A waffle iron's lid turns through 100 degrees on two of these, 400,000 a year, and through one of them pass three 2 mm leads and one of 1.4 mm, already threaded when it is pushed in from the side. Going inward along the axis from the outer face of the lid's knuckle, it meets the knuckle, 7.8 mm wide and 23 mm across, with a bore of 16.1 to 16.25 mm and a 5.2 mm slot through the top of its wall, then a 0.45 mm gap, then the fixed barrel's end wall, 7 mm thick with a bore of 16.3 to 16.4 mm. The lid's side wall is fitted afterwards and covers, on the slot's side, everything beyond 12.4 mm from the axis, 0.5 mm outside the knuckle; each pivot carries up to 50 N.

Leads that are already in place rule out a closed tube. The pivot is therefore slotted 5 mm wide from its tip almost to the cap and slides in astride them. Its 9 mm bore holds the bundle.

I mould it in glass-filled nylon, which runs dry in the barrel. The shank is about 16 mm across and tapers with the bores: 0.16 mm loose in the knuckle and 0.44 mm in the barrel, where it turns. Shear is low, 50 N over about 120 mm², or 0.4 MPa.

A tongue 5 mm wide and 1.8 mm thick drops into the knuckle's slot, so the pivot turns with the lid and does not rub on the leads. It reaches 16 mm from the axis, 3.6 mm behind the lid's side wall, which keeps the pivot from working out.

A round cap, 23 mm across, closes the end. The tool parts under the cap, without slides.

The model, in FreeCAD:

```python
"""Pivot. Turns with the lid. It is slotted from its tip, so that it slides in astride the threaded leads.

The origin is on the axis at the cap's underside, 0.3 mm outside the knuckle's outer face and CAP_X from the middle of the barrel.
Inward is -z; slot and tongue are on the +x side.
"""

import math

import FreeCAD as App
import Part
from FreeCAD import Vector

DRAFT = 1
BARREL_W = 73.5
KNUCKLE_R = 11.5
PIVOT_D, PIVOT_BORE, BARREL_END = 16, 9, 7
CAP_X, CAP_T = 45.3, 2.3
PIVOT_L = CAP_X - BARREL_W / 2 + BARREL_END + 1.5
DUCT_W = 5
TONGUE_T, TONGUE_R = 1.8, 16  # keys the pivot in the knuckle's slot and lies behind the lid's side wall


def rim(shape, radius):
    """The circular edges of the given radius."""
    return [e for e in shape.Edges if isinstance(e.Curve, Part.Circle) and abs(e.Curve.Radius - radius) < 1e-6]


r, bore = PIVOT_D / 2, PIVOT_BORE / 2
profile = [(0, CAP_T), (KNUCKLE_R - 0.1, CAP_T), (KNUCKLE_R, 0), (r + 0.05, 0), (r - 0.09, 1.2 - PIVOT_L), (r - 0.8, -PIVOT_L),
           (bore + 0.3, -PIVOT_L), (bore, 0), (0, 0), (0, CAP_T)]
pivot = Part.Face(Part.makePolygon([Vector(x, 0, z) for x, z in profile])).revolve(Vector(0, 0, 0), Vector(0, 0, 1), 360)
pivot = pivot.makeFillet(0.5, rim(pivot, KNUCKLE_R - 0.1))
pivot = pivot.makeFillet(1.2, rim(pivot, bore + 0.3))

tongue = Part.makeBox(TONGUE_R - bore - 0.5, DUCT_W, TONGUE_T, Vector(bore + 0.5, -DUCT_W / 2, -TONGUE_T))

# the slot widens towards the tip
top, tip = DUCT_W / 2, DUCT_W / 2 + PIVOT_L * math.tan(math.radians(DRAFT / 2))
outline = [(-top, -TONGUE_T), (top, -TONGUE_T), (tip, -TONGUE_T - PIVOT_L), (-tip, -TONGUE_T - PIVOT_L), (-top, -TONGUE_T)]
slot = Part.Face(Part.makePolygon([Vector(0, y, z) for y, z in outline])).extrude(Vector(KNUCKLE_R, 0, 0))

result = pivot.fuse(tongue).cut(slot).removeSplitter()
Part.show(result)
```
